A drone's tail booms are thin carbon tubes, 18 mm outside and 16 mm inside, that plug into sockets at both ends. Each tube end needs an insert that takes the cross bolt and holds an electrical plug.

From the finished end face of the boom:
- an M3 bolt crosses the axis at 26 mm, through both tube walls;
- the plug, 12.9 mm in diameter and 7 mm long, sits flush in the end, and needs about 6 mm behind it for its soldered tails;
- its 3 mm lead goes on into the tube and must not touch the bolt.

The tail can twist the boom with 6.7 N m. The end is pushed into its socket by hand on every flying day, so protect the tube's edge. There are two booms per aircraft: 400 inserts a year.

Carbon only 1 mm thick can't hold a thread, and a bolt would crush it. I fill the end with a turned 6061 aluminium plug, bonded in, and put the M3 thread in that; the bolt then has about 16 mm of metal to hold in.

The spigot is 15.9 mm in diameter, for a 0.05 mm glue line all round, and 32.5 mm long. If the bond took all the twist, 6.7 N m would shear it at only 0.52 MPa. A 1.5 mm flange, as wide as the tube and chamfered, covers the carbon's edge and leads the boom into its socket.

The plug sits in a 13 mm bore, 7 mm deep. Behind it a 12 mm room runs on to 13 mm for the soldered tails. The lead leaves through its own 3.4 mm hole, 4.2 mm off the axis. That keeps 1 mm of metal between lead and bolt, and 2 mm outside it.

CAD program (build123d, mm):

```python
"""Ferrule."""

import math
from build123d import *

GLUE = 0.1  # bond line
LEAD_IN = 0.5
BOOM_D = 18
BOOM_BORE = 16
BOOM_BOLT = 26
FERRULE_L, FERRULE_BORE, FERRULE_FLANGE, BOOM_PLUG_L = 34, 13, 1.5, 7
FERRULE_ROOM, DRILL_POINT = (12, 13), 140  # behind the plug: diameter, depth
FERRULE_WAY, FERRULE_WAY_X = 3.4, 4.2  # the lead passes the bolt in a hole of its own


def pin(a, b, d):
    a, b = Vector(a), Vector(b)
    return Solid.make_cylinder(d / 2, (b - a).length, Plane(a, z_dir=b - a))


r, spigot, (room, depth) = BOOM_D / 2, (BOOM_BORE - GLUE) / 2, FERRULE_ROOM
with BuildPart() as ferrule:
    with BuildSketch(Plane.XZ):
        Polygon((FERRULE_BORE / 2, 0), (r - LEAD_IN, 0), (r, LEAD_IN), (r, FERRULE_FLANGE),
                (spigot, FERRULE_FLANGE), (spigot, FERRULE_L - LEAD_IN), (spigot - LEAD_IN, FERRULE_L), (0, FERRULE_L),
                (0, depth + room / 2 / math.tan(math.radians(DRILL_POINT / 2))), (room / 2, depth),
                (room / 2, BOOM_PLUG_L), (FERRULE_BORE / 2, BOOM_PLUG_L), align=None)
    revolve(axis=Axis.Z)
    with Locations((FERRULE_WAY_X, 0, FERRULE_L)):
        Hole(FERRULE_WAY / 2, FERRULE_L - BOOM_PLUG_L)
    add(pin((0, -BOOM_D, BOOM_BOLT), (0, BOOM_D, BOOM_BOLT), 3), mode=Mode.SUBTRACT)  # tapped M3

result = ferrule.part
```
